- Lower case of a bench heater; 1,000 a year. Datum: centre of its underside, front towards −x, mm.
- A hot tray (150 N, with its load and the push of a seal) stands on four posts, held from below by 5 mm shoulder screws at x −13 and 67, y ±125. It grows 0.6 along y.
- Front face x −101.6, z 43.5: M12 switch y −10, 32.6 × 9.6 lamp y −55, M10 thermostat y −122. A 361 mm control plate covers this face.
- Rear face x 103: 15.9 cord bushing y 172 and M12 fuse holder y 150, z 15.5; M3 cover screws y ±177, z 63.5.
- Floor: 8 mm foot stems (±77, ±174); M4 earth studs (−55, 174), (−82, 70); M3 terminal block (−58, 115); 4.8 mm tie mounts (15, 175), (−50, 62), (−50, −80).
- The cover rests at z 89.3. Its wedge hooks under an edge at x −92.6, z 88.1, and pulls it up with at most 80 N.

The case needs many accurate holes on three faces and no drawn shape, so it is one blank of 1.2 mm DC01, cut by laser, folded, tack welded at the corners and powder coated.

- The end walls carry 7 mm corner laps. In front they lie outside the wall and frame the control plate. Behind they lie inside, so the rear face stays flat for the cover.
- A flange 160 mm long turns 9 mm inward from the top of the front wall. Its edge is the catch for the cover's wedge.
- The posts at y −125 have 5.5 mm round holes, which locate the tray. Those at y +125 have slots 7.5 mm long, so a 5 mm shoulder can slide 1.25 mm each way, twice the 0.6 mm of growth.
- The switch, thermostat and fuse holder holes have a flat on top, which stops the bushes turning as their nuts are tightened.

The part in CadQuery (millimetres):

```python
"""Base."""

import cadquery as cq

T = 1.2
MID, BEND = T / 2, 2 * T                # middle of the sheet; outside radius
GAP = 0.2                               # between the laps of a folded corner
COVER_L = 381
DECK_Z = 102
FOOT_H = 11.5
FOOT_STEM = 8
FOOT_AT = [(x, y) for x in (-77, 77) for y in (-174, 174)]
BASE_L, BASE_D, BASE_H = COVER_L - 2 * BEND, 206, DECK_Z - T - FOOT_H
FRONT, REAR = -BASE_D / 2 + T + GAP, BASE_D / 2         # outer faces of the long walls
WALL_H, END_X = BASE_H - BEND, -FRONT - BEND            # their height; half the length of an end's bend
LAP = 7                                 # corner laps, outside in front and inside behind
FLANGE, FLANGE_L = 9, 160               # on top of the front wall
BAY_X = 27
COVER_SCREW_Y = 177
COVER_SCREW_Z = 75
CLINCH = 4.2
M4 = 4
POST_HOLE = 5.5
POST_SLOT = 7.5
POST_AT = [(x, y) for x in (-40, 40) for y in (-125, 125)]
CONTROL_Z = 55
SWITCH_Y, LAMP_Y, KNOB_Y = -10, -55, -122
BUSH_HOLE = 12.5
LAMP_HOLE = (33, 10)
COATS = 0.3                             # snap-in parts leave this for powder and adhesive
STAT_HOLE = 10.5
CORD_Y = 172
MAINS_Z = 27
RELIEF_D, RELIEF_FLATS = 15.9, 14       # double-D neck of a 6P3-4 strain relief bushing
FUSE_Y = 150
STUD_AT = [(-55, 174), (-82, 70)]
TERMINAL_AT = (-58, 115)
TIE_AT, TIE_HOLE = [(15, 175), (-50, 62), (-50, -80)], 4.8


def channel(plane, left, right, bottom, top):
    """Bent sheet, open at the top, from its outer faces."""
    r = BEND - T
    return (
        plane.moveTo(left, top)
        .vLineTo(bottom + BEND)
        .tangentArcPoint((BEND, -BEND))
        .hLineTo(right - BEND)
        .tangentArcPoint((BEND, BEND))
        .vLineTo(top)
        .hLine(-T)
        .vLineTo(bottom + BEND)
        .tangentArcPoint((-r, -r))
        .hLineTo(left + BEND)
        .tangentArcPoint((-r, r))
        .vLineTo(top)
        .close()
    )


def keyed(d):
    """A round bush or hole with a flat on top."""
    return cq.Sketch().circle(d / 2).push([(0, d - 0.8)]).rect(d, d, mode="s")


def double_d(play):
    return (
        cq.Sketch()
        .circle((RELIEF_D + play) / 2)
        .rect(RELIEF_FLATS + play, 2 * RELIEF_D, mode="i")
    )


def control_holes():
    """Seen from the front."""
    plane = cq.Plane((FRONT, 0, CONTROL_Z - FOOT_H), (0, -1, 0), (-1, 0, 0))
    return (
        cq.Workplane(plane)
        .placeSketch(
            keyed(BUSH_HOLE).moved(cq.Location((-SWITCH_Y, 0, 0))),
            cq.Sketch().rect(*LAMP_HOLE).moved(cq.Location((-LAMP_Y, 0, 0))),
            keyed(STAT_HOLE).moved(cq.Location((-KNOB_Y, 0, 0))),
        )
        .extrude(-T)
    )


def rear_holes():
    """Seen from behind, from the underside of the floor."""
    mains = (
        cq.Workplane("YZ", origin=(REAR, 0, 0))
        .placeSketch(
            double_d(COATS).moved(cq.Location((CORD_Y, MAINS_Z - FOOT_H, 0))),
            keyed(BUSH_HOLE).moved(cq.Location((FUSE_Y, MAINS_Z - FOOT_H, 0))),
        )
        .extrude(-T)
    )
    screws = (
        cq.Workplane("YZ", origin=(REAR, 0, 0))
        .pushPoints([(y, COVER_SCREW_Z - FOOT_H) for y in (-COVER_SCREW_Y, COVER_SCREW_Y)])
        .circle(CLINCH / 2)
        .extrude(-T)
    )
    return mains.union(screws)


def floor_holes():
    return (
        cq.Workplane("XY")
        .pushPoints(FOOT_AT)
        .circle(FOOT_STEM / 2)
        .pushPoints(STUD_AT)
        .circle(M4 / 2)
        .pushPoints([TERMINAL_AT])
        .circle(CLINCH / 2)
        .pushPoints(TIE_AT)
        .circle(TIE_HOLE / 2)
        .pushPoints([(BAY_X + x, y) for x, y in POST_AT if y < 0])
        .circle(POST_HOLE / 2)                      # these locate the tray
        .pushPoints([(BAY_X + x, y) for x, y in POST_AT if y > 0])
        .slot2D(POST_SLOT, POST_HOLE, 90)           # it grows along these
        .extrude(T)
    )


walls = channel(cq.Workplane("XZ"), FRONT, REAR, 0, WALL_H).extrude(BASE_L / 2 - BEND, both=True)
flange = (
    cq.Workplane("XZ")
    .moveTo(FRONT, MID + BEND)
    .vLineTo(BASE_H - BEND)
    .tangentArcPoint((BEND, BEND))
    .hLineTo(FRONT + FLANGE)
    .vLine(-T)
    .hLineTo(FRONT + BEND)
    .tangentArcPoint((T - BEND, T - BEND))
    .vLineTo(MID + BEND)
    .close()
    .extrude(FLANGE_L / 2, both=True)
)
ends = channel(cq.Workplane("YZ"), -BASE_L / 2, BASE_L / 2, 0, BASE_H).extrude(END_X, both=True)
# Corner laps, tack welded; the reliefs under them stay open
laps = channel(
    cq.Workplane("XY", origin=(0, 0, BEND)), -REAR, -FRONT, -BASE_L / 2, -BASE_L / 2 + LAP
).extrude(BASE_H - BEND)

base = (
    walls.union(flange)
    .union(ends)
    .union(laps)
    .union(laps.mirror("XZ"))
    .cut(floor_holes())
    .cut(control_holes())
    .cut(rear_holes())
)

result = base
```
